We need 20 of these a year, four to a robot. A pair of them carries the pin on which a sprung wheel arm swings.

Datum: the middle of the block's seat on the floor plate, x along the pin, y to the rear, z up. The pin is 12 mm, ground, and its axis lies at z = 22. It must not turn or creep in the block. The plate is 8 mm aluminium; you may put holes in it, and it can be reached from below. The arm's bush flange runs 0.25 mm from one side of the block. On the other side, the next part is 19 mm from that flange. Nothing limits the height.

At worst the pin pushes with 500 N up and 700 N to the rear. The two blocks of a pair must line up without binding the pin. Conditions are dry and dusty.

The two bores must line up, so I let the block find its own line. One 5 mm dowel under the pin locates it, and it turns on that dowel until the pin runs free. Then two M5 screws from below, 20 mm apart, lock it.

It is milled from 6061, 13.5 mm thick, 32 wide and 35 high. That leaves 7 mm over the pin. The resultant of 860 N on 12 x 12.5 mm of bore is about 6 MPa. The threads are 14 mm deep in 16 mm holes, which end 3.9 mm from the bore. The dowel's seat stops at 9 mm, 7 mm below it.

An M5 set screw from the front, level with the axis, keeps the pin from turning. Bore and outline are cut in one setting, so the pin lies parallel to the seat. The bore and the dowel seat have 0.5 mm lead-ins.

The part in FreeCAD (millimetres):

```python
"""Pivot block."""

import FreeCAD as App
import Part
from FreeCAD import Vector

PITCH = {3: 0.5, 4: 0.7, 5: 0.8, 6: 1, 8: 1.25, 10: 1.5}  # coarse threads
LEAD_IN = 0.5  # chamfer of seats and shaft ends
CLEARANCE = 40
TRAY_T = 8
TRAY_Z = CLEARANCE + TRAY_T  # top faces, from the floor up
WHEEL_D = 140
AXLE_Z = WHEEL_D / 2
DOWEL_D = 5
PIN_D = 12
BLOCK_T, BLOCK_W, BLOCK_H, BLOCK_R, BLOCK_PITCH, BLOCK_THREAD, BLOCK_DRILLED = 13.5, 32, 35, 3, 20, 14, 16
BLOCK_DOWEL_DEPTH = 9  # each block turns on its dowel into line with the pin before its screws are tightened

axis = AXLE_Z - TRAY_Z
block = Part.makeBox(BLOCK_T, BLOCK_W, BLOCK_H, Vector(-BLOCK_T / 2, -BLOCK_W / 2, 0))
corners = [
    e for e in block.Edges
    if e.CenterOfMass.z > BLOCK_H - 0.01 and abs(e.CenterOfMass.y) > BLOCK_W / 2 - 0.01
]
block = block.makeFillet(BLOCK_R, corners)

block = block.cut(Part.makeCylinder(PIN_D / 2, BLOCK_T + 2, Vector(-BLOCK_T / 2 - 1, 0, axis), Vector(1, 0, 0)))
rims = [e for e in block.Edges if isinstance(e.Curve, Part.Circle) and abs(e.Curve.Radius - PIN_D / 2) < 1e-6]
block = block.makeChamfer(LEAD_IN, rims)

for end in (-1, 1):  # M5 from below
    foot = Vector(0, end * BLOCK_PITCH / 2, 0)
    block = block.cut(Part.makeCylinder(5 / 2, BLOCK_THREAD, foot))
    block = block.cut(Part.makeCylinder((5 - PITCH[5]) / 2, BLOCK_DRILLED, foot))

# dowel seat
block = block.cut(Part.makeCylinder(DOWEL_D / 2, BLOCK_DOWEL_DEPTH))
block = block.cut(Part.makeCone(DOWEL_D / 2 + LEAD_IN, DOWEL_D / 2, LEAD_IN))

# M5 set screw from the front
block = block.cut(Part.makeCylinder(5 / 2, BLOCK_W / 2, Vector(0, 0, axis), Vector(0, -1, 0)))

result = block
Part.show(result)
```
